Outer half of a toy robot's hollow left thigh. Datum: the hip axis on the joint plane; x back, y up, z outward.

- Inner half: closes at z = 0, with 2.25 sockets at (-6.2, -13) and (9.2, 4.2).
- Hip: the drive hub ends at z = 0, with a pilot for a 2.2 x 8 tapping screw, head 4.2.
- Knee at (0, -27): a fixed post, 4.9 across at z = 0 and 5.0 at z = 5, thickening outward. The shin's cheek is at z = 5.05.
- Inside: a link 4 thick, centred on z = 0, with 5.8 eyes. Its 3 mm upper pin ends at z = 3.5, rests at (9.6, -6) and swings 17° each way about the hip. The leg is pushed onto this pin blind, knee straight.
- Forearm: 10 out above y = 5, 13 out below.
- Load: 15 N at the knee if the foot is held, perhaps more at the stroke's ends; 850 mm drops.
- 200,000 a year.

This half closes the leg, clamps it to the hub and guides a link that nobody can see during assembly. A moulded ABS shell 1.5 mm thick does all three in one piece.

At the hip, a well 5.8 mm wide sinks the screw head. Its floor is 1.5 mm thick and rests on the end of the hub, so 6.5 mm of the screw bites. Two pegs locate the inner half.

The knee end is a tongue 4.8 mm deep, 0.25 clear of the shin's cheek. Its bore must widen toward the joint plane to leave the mould, while the post thickens the other way. I therefore set the 0.15 mm of play at the outer end, where this half bears.

Inside, two ribs hold the link's upper eye in line while the leg is pushed onto the pin. A curved rib follows the pin's path 0.3 mm beyond its end, so the pin can't work out. A raised pad decorates the outside. If it were solid, the wall there would be 3.1 mm, twice the rest: its face would sink, and it would take about four times as long to cool. The core therefore reaches 1.6 mm deeper behind the pad, 1.5 mm inside its edges, which keeps the wall at 1.5 mm.

The part in FreeCAD (millimetres):

```python
"""Left thigh outer."""

import math
import FreeCAD as App
import Part
from FreeCAD import Vector

WALL = 1.5
DRAFT, LEAST_DRAFT, SHUT_OFF = 1.0, 0.6, 3  # degrees; the last where steel shuts on steel
OUTER = 0
CLEAR_D = 2.6
PEG_D, PEG_L, PEG_POST_D = 2.0, 2.5, 3.6
RUN = 0.25
HIP_Z = 84
THIGH_L = 27
LEG_X = 24.5
LINK_BACK, LINK_DOWN = 9.6, 6  # the levelling link lies this far behind and below the thigh
CRANK_Z, CRANK_R = 102, 5.2
HIP_SWING = math.degrees(math.asin(CRANK_R / (CRANK_Z - HIP_Z)))
THIGH = ((-26.5, -12.2, 13.4, 10.2, 12.2, 2.7, 2.7), (-21, -13.4, 15, 10.6, 13.2, 2.7, 2.7), (-17.5, -13, 15.7, 10.5, 12.6, 2.7, 2.7),
         (-12, -11.6, 16.4, 10.2, 7.9, 2.7, 3.4), (-6, -8.6, 16.9, 10, 7.7, 2.4, 4), (1, -5.2, 15.8, 9.4, 7.7, 2.2, 4), (5.5, -3.8, 12.4, 8, 7.5, 2.2, 3.6),
         (8.4, -2, 8.6, 5.8, 6, 2.4, 3), (9.7, 0.6, 5, 2.8, 3, 2.2, 2.2))
THIGH_HEM = ((-20, 15), (-20, -24.4), (-7.4, -24.4, 0.5), (-4.6, -19.6, 5), (5, -19.6, 4), (7, -21.4, 1), (20, -20), (20, 15))
THIGH_PAD = ((3, -18, 3.9), (11, -18, 3.9), (11, 3, 3.9), (3, 3, 3.9))
TONGUE = ((-9.6, -21), (-9.6, -29, 2.5), (-3, -32.4, 5), (4, -31.4, 3.6), (4, -15.6), (-7.6, -15.6))
HIP_WELL_D, TONGUE_H, KNEE_POST_D, THIGH_PEGS = 5.8, 4.8, 5, ((-6.2, -13), (9.2, 4.2))
LINK_T = 4
LINK_EYE_D = 5.8
LINK_PIN_L = 56
KNEE_PLAY = 0.15
LINK_GUIDE = (12.9, -7.6)  # the end of a rib behind the link's upper eye


def tan(degrees):
    return math.tan(math.radians(degrees))


def rect(x0, x1, y0, y1, r=0):
    return (x0, y0, r), (x1, y0, r), (x1, y1, r), (x0, y1, r)


def outline(corners, z, grow=0.0):
    """A wire at height z through corners (x, y, radius), grown all round."""
    spots, count = [Vector(c[0], c[1], z) for c in corners], len(corners)
    hand = math.copysign(1, sum(spots[k - 1].cross(spots[k]).z for k in range(count)))
    ends = []
    for k, corner in enumerate(corners):
        a = (spots[k] - spots[k - 1]).normalize()
        b = (spots[(k + 1) % count] - spots[k]).normalize()
        turn = a.cross(b).z
        spot = spots[k] + (a - b) * (grow * hand / turn)
        radius = max(corner[2] + grow * math.copysign(1, turn * hand), 0.2) if len(corner) > 2 and corner[2] else 0
        half = math.acos(a.dot(b)) / 2
        middle = spot + (b - a).normalize() * (radius * (1 / math.cos(half) - 1))
        ends.append((spot - a * (radius * math.tan(half)), middle, spot + b * (radius * math.tan(half)), radius))
    edges = []
    for k, (start, middle, end, radius) in enumerate(ends):
        edges.append(Part.LineSegment(ends[k - 1][2], start).toShape())
        if radius:
            edges.append(Part.Arc(start, middle, end).toShape())
    return Part.Wire(edges)


def prism(corners, top, bottom=-1.0, grow=0.0, draft=DRAFT, true_at=0.0):
    """An outline drawn along Z with draft: it narrows upward, and has its sizes at the height true_at."""
    return Part.makeLoft([outline(corners, z, grow - (z - true_at) * tan(draft)) for z in (bottom, top)], True, True)


def rod(at, d, start, end, draft=0.0):
    """A round along Z, d across at start, that narrows toward end by its draft."""
    base, way, length = Vector(at[0], at[1], start), Vector(0, 0, math.copysign(1, end - start)), abs(end - start)
    if draft:
        shape = Part.makeCone(d / 2, d / 2 - length * tan(draft), length, base, way)
    else:
        shape = Part.makeCylinder(d / 2, length, base, way)
    return shape.rotated(base, Vector(0, 0, 1), math.degrees(math.atan2(0.8, 0.6)))  # keeps the seam off the axes


def core_pin(at, d, start, end, true_at):
    """A round with the least draft, narrowing toward end, that is d across at the height true_at."""
    return rod(at, d + 2 * abs(true_at - start) * tan(LEAST_DRAFT), start, end, LEAST_DRAFT)


def eased(rows, count):
    """Rows at even steps, on curves that pass through the given ones and never overshoot them."""
    steps = [math.hypot(b[0] - a[0], max(abs(v - u) for u, v in zip(a[1:5], b[1:5]))) for a, b in zip(rows, rows[1:])]
    rates = [[(v - u) / h for u, v in zip(a, b)] for a, b, h in zip(rows, rows[1:], steps)]
    slopes = [rates[0], *([2 * p * q / (p + q) if p * q > 0 else 0 for p, q in zip(a, b)] for a, b in zip(rates, rates[1:])), rates[-1]]
    run, out = [0], []
    for step in steps:
        run.append(run[-1] + step)
    for i in range(count):
        s = i * run[-1] / (count - 1)
        k = min(sum(r <= s for r in run), len(steps)) - 1
        t, h = (s - run[k]) / steps[k], steps[k]
        out.append([(1 + 2 * t) * (1 - t) ** 2 * a + t * (1 - t) ** 2 * h * p + t * t * (3 - 2 * t) * b + t * t * (t - 1) * h * q
                    for a, b, p, q in zip(rows[k], rows[k + 1], slopes[k], slopes[k + 1])])
    return out


def inset(rows, wall):
    """The rows of the room that lies a wall inside; a negative wall gives a layer outside."""
    fine, way, out = eased(rows, 400), math.copysign(1, wall), []
    low, high = rows[0][0] + max(wall, 0), rows[-1][0] - max(wall, 0)
    for row in [[low, *fine[0][1:]], *(r for r in fine[::10] if low + 0.2 < r[0] < high - 0.2), [high, *fine[-1][1:]]]:
        near = [(r, math.sqrt(max(wall ** 2 - (r[0] - row[0]) ** 2, 0))) for r in fine if abs(r[0] - row[0]) <= abs(wall) + 1e-9]
        moved = [side * way * min(side * way * r[i] - reach for r, reach in near) for i, side in ((1, -1), (2, 1), (3, 1), (4, 1))]
        out.append((row[0], *moved, *min(fine, key=lambda r: abs(r[0] - row[0]))[5:]))
    return out


def body(rows, side, wall=0.0):
    """One side of a smooth body, lofted along Y through arches that stand on the parting; fullness 2 is an ellipse, 5 nearly square."""
    count = 2 * len(rows)
    stations, sink, arches = eased(inset(rows, wall) if wall else rows, count), 0.3 + 0.1 * wall, []
    for k, (y, x0, x1, *rest) in enumerate(stations):
        high, full = rest[side], (8 * 2 ** (-1 / rest[2 + side]) - 4) / 3
        lean, flat, middle = full * high * tan(1.5 * DRAFT), full * (x1 - x0) / 2, (x0 + x1) / 2
        tilt = tan(0.7 * DRAFT) * (1 - 2 * k / (count - 1))  # draft on the end faces
        poles = [Vector(x, y + z * tilt, z) for x, z in ((x0, -sink), (x0 + lean, full * high), (middle - flat, high), (middle + flat, high), (x1 - lean, full * high), (x1, -sink))]
        arch = Part.BSplineCurve()
        arch.buildFromPolesMultsKnots(poles, [4, 2, 4], [0, 0.5, 1], False, 3)
        arches.append(Part.Wire([arch.toShape(), Part.LineSegment(poles[-1], poles[0]).toShape()]))
    return Part.makeLoft(arches, True, False, False, 8)


def raised(corners, rows, side, height, at):
    """A plate of that outline which follows a body and stands a height proud of it."""
    return body(rows, side, -height).common(prism(corners, 32, 0.6, true_at=at))


def post(at, d, foot=-3.0):
    """A boss that grows from its foot up to the wall."""
    return rod(at, d, foot, 30, -LEAST_DRAFT)


def well(at, d, floor=WALL):
    return rod(at, d, floor, 32, -LEAST_DRAFT)


def screw_hole(at, floor=WALL):
    return rod(at, CLEAR_D, -2, floor + 0.4)


def peg(at, d=PEG_D, length=PEG_L, root=0.0):
    """A peg that points down from root, with a lead-in at its tip."""
    pin = rod(at, d, root + 0.6, root - length)
    return pin.makeChamfer(0.3, [min(pin.Edges, key=lambda e: e.CenterOfMass.z)])


def arc_slot(radius, start, end, width, z):
    """A wire at height z round a slot that follows an arc about the origin."""
    def spot(r, angle):
        return Vector(r * math.cos(math.radians(angle)), r * math.sin(math.radians(angle)), z)

    half, middle = width / 2, (start + end) / 2
    outer, inner = radius + half, radius - half
    start_way = Vector(math.sin(math.radians(start)), -math.cos(math.radians(start)), 0)
    end_way = Vector(-math.sin(math.radians(end)), math.cos(math.radians(end)), 0)
    return Part.Wire([
        Part.Arc(spot(outer, start), spot(outer, middle), spot(outer, end)).toShape(),
        Part.Arc(spot(outer, end), spot(radius, end) + end_way * half, spot(inner, end)).toShape(),
        Part.Arc(spot(inner, end), spot(inner, middle), spot(inner, start)).toShape(),
        Part.Arc(spot(inner, start), spot(radius, start) + start_way * half, spot(outer, start)).toShape(),
    ])


def moulded(skin, core, pegs):
    """The piece that a form gives."""
    piece = skin.cut(core).cut(Part.makeBox(400, 400, 50, Vector(-200, -200, -50)))
    return piece.fuse(pegs).removeSplitter()


def thigh_form(side):
    knee, slant = (0, -THIGH_L), -math.degrees(math.atan2(LINK_DOWN, LINK_BACK))
    reach = math.hypot(LINK_BACK, LINK_DOWN)
    knee_bore = KNEE_POST_D + KNEE_PLAY

    skin = body(THIGH, side).fuse(raised(THIGH_PAD, THIGH, side, 1.6, 10))
    skin = skin.common(prism(THIGH_HEM, 16))
    skin = skin.fuse(prism(TONGUE, TONGUE_H, -1.5))
    skin = skin.cut(well((0, 0), HIP_WELL_D))

    core = body(THIGH, side, WALL).common(prism(THIGH_HEM, 16, grow=-WALL))
    core = core.fuse(prism(TONGUE, TONGUE_H - WALL, -2, -1.2))
    core = core.cut(post(knee, KNEE_POST_D + RUN + 2.4))
    core = core.fuse(core_pin(knee, knee_bore, -2, TONGUE_H + 0.4, TONGUE_H))
    core = core.fuse(prism(rect(4.8, 13.2, -24, -16), LINK_T / 2 + 0.6, -2.5, draft=SHUT_OFF))  # the link's way out
    # follows the pad, which keeps the wall even
    core = core.fuse(body(THIGH, side, WALL - 1.6).common(prism(THIGH_PAD, 32, 0.6, -WALL, true_at=10)))
    for boss in [post((0, 0), HIP_WELL_D + 2.2), *(post(at, PEG_POST_D) for at in THIGH_PEGS)]:
        core = core.cut(boss)
    core = core.fuse(screw_hole((0, 0)))
    # a rib that keeps the link's pin in
    rib_z, start, end = LINK_PIN_L / 2 + 0.3 - LEG_X, slant - HIP_SWING - 1, slant + HIP_SWING + 1
    core = core.cut(Part.makeLoft([arc_slot(reach, start, end, 1.3 + 2 * h * tan(DRAFT), rib_z + h) for h in (0, 7)], True, True))
    # with the knee straight, two ribs hold the link's eye in line with its pin while the leg is pushed on
    rib = prism(rect(3.4, reach - LINK_EYE_D / 2 - 0.3, -0.5, 0.5, 0.3), 14, -3, draft=-LEAST_DRAFT)
    core = core.cut(rib.rotated(Vector(0, 0, 0), Vector(0, 0, 1), slant))
    rib = prism(rect(0, 5, -0.5, 0.5, 0.3), 14, -3, draft=-LEAST_DRAFT)
    core = core.cut(rib.translated(Vector(*LINK_GUIDE, 0)))
    return skin, core, [peg(at) for at in THIGH_PEGS]


result = moulded(*thigh_form(OUTER))
Part.show(result)
```
